A micro servo's clear blue case, 23 by 12.2 mm in plan, needs 300,000 covers a year to close its underside, keep the circuit board in place and let the lead out. Measured from mid-length (x, the lead leaves at −x) and up from the seam (z), the 0.6 mm board spans x −9.7 to 10.2 and y ±4.7, its four corners chamfered by 2 mm, with its underside at z −2.85, and the wires soldered beneath it reach down to z −4.05. The motor rests on the board: 10 mm round, with flats 8 mm apart that face ±x, and its axis upright at x 6.11, y 0. Four screws at x ±10.1, y ±4.75, 1.0 mm thick with heads 1.9 mm across and 0.6 mm high, must seat at z −4.6; 1.05 mm pegs at x −8.4 and 1.98, y ±4.48 locate it, a tongue 4.6 mm wide comes down from the case in the lead's end wall to z −3.35 and has to pinch three 1.2 mm wires side by side, and nothing may hang below z −7.

The wires set the depth. They reach z −4.05, so the floor's upper face lies at −4.35, and a 1.05 mm floor puts the underside at −5.4. That is an open tray, which suits injection moulding in the same clear blue polycarbonate as a case of this kind needs.

The screws seat 0.8 mm above the underside, so each corner is stepped back and the 0.6 mm heads stay inside the outline. Over each step the floor rises as a ledge to z −3.0. It backs up the screw seat and stops 0.15 mm short of the board, so the board is kept in place but the seam still closes.

The notch for the lead is 4.8 mm wide, 0.1 mm clear of the tongue on each side. Between its sill and the tongue remains 1.0 mm for 1.2 mm wires, which grips their insulation. The pegs fit inside the side walls with 0.05 mm to spare.

The part in CadQuery (millimetres):

```python
"""Bottom cover. Tray with a step for each screw head and a notch for the lead; z = 0 is its underside."""

import cadquery as cq

WALL = 1.05
DRAFT = 0.5
CORNER_R = 0.6
INSIDE_R = 0.4
FLOOR_R = 0.3
COVER_L, COVER_W, COVER_H = 23.0, 12.2, 5.4
MIDDLE_H = 10.8
DECK_T = WALL
DECK_Z = COVER_H + MIDDLE_H
SEAT_Z = DECK_Z - DECK_T
PLAY = 0.1  # on each side of the tongue, in its notch
TAB_EDGE_R = 0.2
SCREW_X, SCREW_Y = 10.1, 4.75
SCREW_HOLE_D = 1.1
COVER_BOSS_R = 1.15
STEP_X, STEP_Y, STEP_H = 8.5, 3.5, 0.8
MOTOR_L = 12.0
BOARD_T = 0.6
BOARD_Z = SEAT_Z - MOTOR_L - BOARD_T
LEDGE_PLAY = 0.15  # under the board, so that the cover always closes
TONGUE_W = 4.6


def corners(x, y):
    return [(i * x, j * y) for i in (-1, 1) for j in (-1, 1)]


def room_outline(length, width, boss_r):
    """The inside of a case piece, with a screw boss in each corner."""
    return (
        cq.Sketch()
        .rect(length - 2 * WALL, width - 2 * WALL)
        .push(corners(SCREW_X, SCREW_Y))
        .circle(boss_r, mode="s")
        .reset()
        .clean()
        .vertices()
        .fillet(INSIDE_R)
        .reset()
    )


def corner_blocks(x, y):
    """A rounded square in each corner, with its inner sides at x and y."""
    return (
        cq.Sketch()
        .push(corners(x + COVER_W / 4, y + COVER_W / 4))
        .rect(COVER_W / 2, COVER_W / 2)
        .reset()
        .vertices()
        .fillet(2 * CORNER_R)
        .reset()
    )


seam = cq.Workplane("XY", origin=(0, 0, COVER_H))

plan = cq.Sketch().rect(COVER_L, COVER_W).vertices().fillet(CORNER_R).reset()
cover = (
    seam.placeSketch(plan)
    .extrude(-COVER_H, taper=DRAFT)
    .faces("<Z")
    .edges()
    .fillet(TAB_EDGE_R)
)

steps = (
    cq.Workplane("XY")
    .placeSketch(corner_blocks(STEP_X, STEP_Y))
    .extrude(STEP_H, taper=DRAFT)
)
cover = cover.cut(steps)

room = (
    seam.placeSketch(room_outline(COVER_L, COVER_W, COVER_BOSS_R))
    .extrude(WALL - COVER_H, taper=DRAFT)
    .faces("<Z")
    .edges()
    .fillet(FLOOR_R)
)
cover = cover.cut(room)

# Ledges over the steps, which keep the board and the motor in place
plan = corner_blocks(STEP_X - WALL, STEP_Y - WALL).rect(COVER_L - WALL, COVER_W - WALL, mode="i")
ledges = (
    cq.Workplane("XY", origin=(0, 0, WALL))
    .placeSketch(plan)
    .extrude(BOARD_Z - LEDGE_PLAY - WALL, taper=DRAFT)
)
cover = cover.union(ledges)

notch = (
    seam.center(-COVER_L / 2, 0)
    .rect(4 * WALL, TONGUE_W + 2 * PLAY)
    .extrude(WALL - COVER_H, taper=DRAFT)
)
cover = cover.cut(notch)

screw_holes = (
    cq.Workplane("XY")
    .pushPoints(corners(SCREW_X, SCREW_Y))
    .circle(SCREW_HOLE_D / 2)
    .extrude(COVER_H)
)
result = cover.cut(screw_holes)
```
